- Front half of a tilting camera barrel; a rear half closes it at z 0, with two 2.2 screws from behind at (−8, 15.8) and (8, −15.8).
- Datum: middle of the tilt axis; x right along it, y up, z forward, mm.
- Camera: board front at z 2, screws at (10, 10) and (−10, −10); lens up to 13.8 diameter, ending at z 19.6.
- Window: glass, 13 × 0.8, glued in front of the lens and protected from scratches.
- Right: a 28 motor; its plate lies at x 15.7 to 17.2, with ears 37 × 7.
- Left: a 9 pivot with an 11 collar from x −15.8 to −18.7.
- Yoke: cheeks at x ±20.5, bridge 23.3 behind the axis. A stop in the right cheek meets the drum at radius 16.5.
- Torque 0.03 N m. Outdoors, dry. 5,000 a year.

The barrel has to align a lens, a motor and a pivot, so accuracy decides: PC-ABS, injection moulded, with 1.2 mm walls. It is 45 mm in diameter and ends at x ±20, which leaves 0.5 mm to each cheek.

The motor plate's ears lie in notched ribs. On the left, the pivot's collar is caught between the end wall and a rib, so it can't slide out. The drum stops 0.1 mm short of the seam, so the screws clamp plate and pivot. Its two screw bosses enter the rear half by 1 mm and centre it.

The front is cut back to a flat at z 15.5, with a round hood standing on it. The hood's bore clears the lens, then steps in to 10.4 mm and out again to a seat at z 21.3. The glass ends 0.4 mm below the hood's rim, out of harm's way.

Half of a 3.4 mm stop pin stands on the right end. At 0.03 N m it bears 1.8 N.

The part in CadQuery (millimetres):

```python
"""Front drum."""

import math
import cadquery as cq

WALL = 1.2
CORNER_R, ROOT_R = 0.6, 0.3  # inside corners of the stiff mouldings: between walls, and at the roots of ribs
TILT_PIN_D = 3.4
TILT_PIN_R = 16.5
SEAM = 0.1  # each half of the drum ends so far short of the middle, so that the screws clamp plate and pivot
SPIGOT = 1
EAR_PLAY = 0.05
BARREL_R = 22.5
DRUM_HALF = 20
POD_IN = 20.5
WINDOW_HALF = 9.5
WINDOW_HIGH = 15
WINDOW_FLOOR = 15.5
HOOD_D = 16.5
GLASS_D = 13
GIMBAL_D = 28
GIMBAL_H = 13
PLATE_T = 1.5
PLATE_BAR = (31.6, 12)
PLATE_EARS = (37, 7)
TILT_MOTOR_X = 30.2
PIVOT_X = -14.4
PIVOT_D = 9
DRUM_SCREWS = [(-8, 15.8), (8, -15.8)]
CAMERA_SCREWS, CAMERA_Z = [(10, 10), (-10, -10)], 2
PILOT = 1.7
BOSS = 4.4


def post(d, z0, z1, at=(0, 0), draft=0.0):
    """A round post or pin, d across at z0, that narrows toward z1 by its draft."""
    end_r = d / 2 - (z1 - z0) * math.tan(math.radians(draft))
    return cq.Workplane(obj=cq.Solid.makeCone(d / 2, end_r, z1 - z0, cq.Vector(*at, z0)))


def rib(x0, x1, y0, y1, z0, z1, draft=0.5):
    """A block with these sizes at z0, that narrows toward z1 by its draft."""
    dx, dy = abs(x1 - x0), abs(y1 - y0)
    e = abs(z1 - z0) * math.tan(math.radians(draft))
    return (
        cq.Workplane("XY", origin=((x0 + x1) / 2, (y0 + y1) / 2, z0))
        .rect(dx, dy)
        .workplane(offset=z1 - z0)
        .rect(dx - 2 * e, dy - 2 * e)
        .loft(ruled=True)
    )


def pilot(z0, z1, at):
    """A deep cored hole for a 2.2 screw, with its mouth at z0."""
    return post(PILOT + 0.1, z0, z1, at, 0.65)


def rod(d, x0, x1, y=0):
    """A cylinder along x."""
    return cq.Workplane(obj=cq.Solid.makeCylinder(d / 2, x1 - x0, cq.Vector(x0, y, 0), cq.Vector(1, 0, 0)))


def turned(outline):
    """A solid of revolution about z from (radius, z) corners."""
    return cq.Workplane("XZ").polyline(outline).close().revolve(360, (0, 0, 0), (0, 1, 0))


def rounded(solid, radius, where):
    """The solid with a fillet on the edges whose middle lies there."""
    return solid.edges().filter(lambda e: where(e.positionAt(0.5))).fillet(radius)


def ear_ribs(near, far, plate):
    """Two ribs with a notch for each ear of a motor plate, whose near face lies at plate. The plate stands square to x, and a web behind each ear's end centres it."""
    a, end = PLATE_BAR[0] / 2 + 0.8, PLATE_EARS[0] / 2 + EAR_PLAY
    seat = (plate - EAR_PLAY, plate + PLATE_T + EAR_PLAY, -end, end)
    notch = rib(*seat, PLATE_EARS[1] / 2, -1, -0.5).union(rib(*seat, 0.9, -1, -25))
    ribs = [rib(near, far, s * a, s * (a + 1.1), 0, BARREL_R, -0.5) for s in (1, -1)]
    ribs += [rib(plate + 0.2, plate + PLATE_T - 0.2, s * (a + 0.5), s * (BARREL_R - 0.7), 0, BARREL_R, -0.5) for s in (1, -1)]
    return [part.cut(notch) for part in ribs]


def past_half():
    return cq.Workplane("XY", origin=(0, 0, -10)).box(100, 100, 10 + SEAM, centered=(True, True, False))


def spigots(spots):
    """The bosses' ends, which reach past the seam and locate the other half."""
    r, bore = BOSS / 2 - 0.1, PILOT / 2 + 0.05
    ring = turned([(bore, SEAM), (r, SEAM), (r, 0.4 - SPIGOT), (r - 0.4, -SPIGOT), (bore, -SPIGOT)])
    return [ring.translate((*p, 0)) for p in spots]


def drum_body(inset):
    """Half the drum, or the room in it; z points away from the seam between the halves."""
    return rod(2 * (BARREL_R - inset), -30, 30).intersect(rib(inset - DRUM_HALF, DRUM_HALF - inset, -30, 30, 0, 30, 0.6))


def drum_room(keep):
    """The room in half the drum, less what is kept, with its roof's corners rounded."""
    return rounded(
        drum_body(WALL).cut(keep),
        CORNER_R,
        lambda p: p.z > WINDOW_FLOOR and abs(p.x) > WINDOW_HALF and abs(p.y) < WINDOW_HALF,
    )


def drum_ways():
    return [rod(GIMBAL_D + 1.2, DRUM_HALF - 1.7, DRUM_HALF + 1), rod(PIVOT_D, -DRUM_HALF - 1, PIVOT_X + 1)]


def drum_ribs():
    plate = TILT_MOTOR_X - GIMBAL_H - PLATE_T
    return [*ear_ribs(plate - 1.4, DRUM_HALF, plate), rib(PIVOT_X - 1.2, PIVOT_X - 0.1, -8, 8, 0, BARREL_R, -0.5)]


def stop_pin(side):
    """Half of it stands on each half of the drum, at the top of the right end."""
    return rod(TILT_PIN_D, DRUM_HALF - 0.5, POD_IN + 1.5, side * TILT_PIN_R)


def camera_window(inset):
    return rib(-WINDOW_HALF - inset, WINDOW_HALF + inset, -WINDOW_HIGH - inset, WINDOW_HIGH + inset, WINDOW_FLOOR - inset, BARREL_R + 1, -4)


GLASS_SEAT = BARREL_R - 1.2


def hood_bore():
    seat = GLASS_SEAT
    return turned([(0, 5), (7.2, 5), (7.05, seat - 1.3), (5.2, seat - 1.3), (5.2, seat), (GLASS_D / 2 + 0.1, seat), (GLASS_D / 2 + 0.2, BARREL_R + 1), (0, BARREL_R + 1)])


def front_drum_body():
    return drum_body(0).cut(camera_window(0)).union(post(HOOD_D + 0.3, WINDOW_FLOOR - 0.5, BARREL_R, draft=1))


def at_drum_roof(p):
    """Where the pivot's rib meets the drum's wall."""
    return abs(p.z - (BARREL_R - WALL)) < 0.01 and PIVOT_X - 2 < p.x < PIVOT_X + 1


bosses = [post(BOSS, z, BARREL_R, p, -0.5).cut(pilot(z, 12.5, p)) for spots, z in ((DRUM_SCREWS, 0), (CAMERA_SCREWS, CAMERA_Z)) for p in spots]

room = drum_room(camera_window(WALL))
for part in [*drum_ribs(), *bosses]:
    room = room.cut(part)

half = front_drum_body().cut(room).union(stop_pin(1))
for part in [*drum_ways(), hood_bore(), past_half()]:
    half = half.cut(part)
for part in spigots(DRUM_SCREWS):
    half = half.union(part)

half = rounded(half, ROOT_R, at_drum_roof)
half = half.faces("|Z").filter(lambda f: abs(f.Center().z - WINDOW_FLOOR) < 0.1).edges().fillet(ROOT_R)

result = half
```
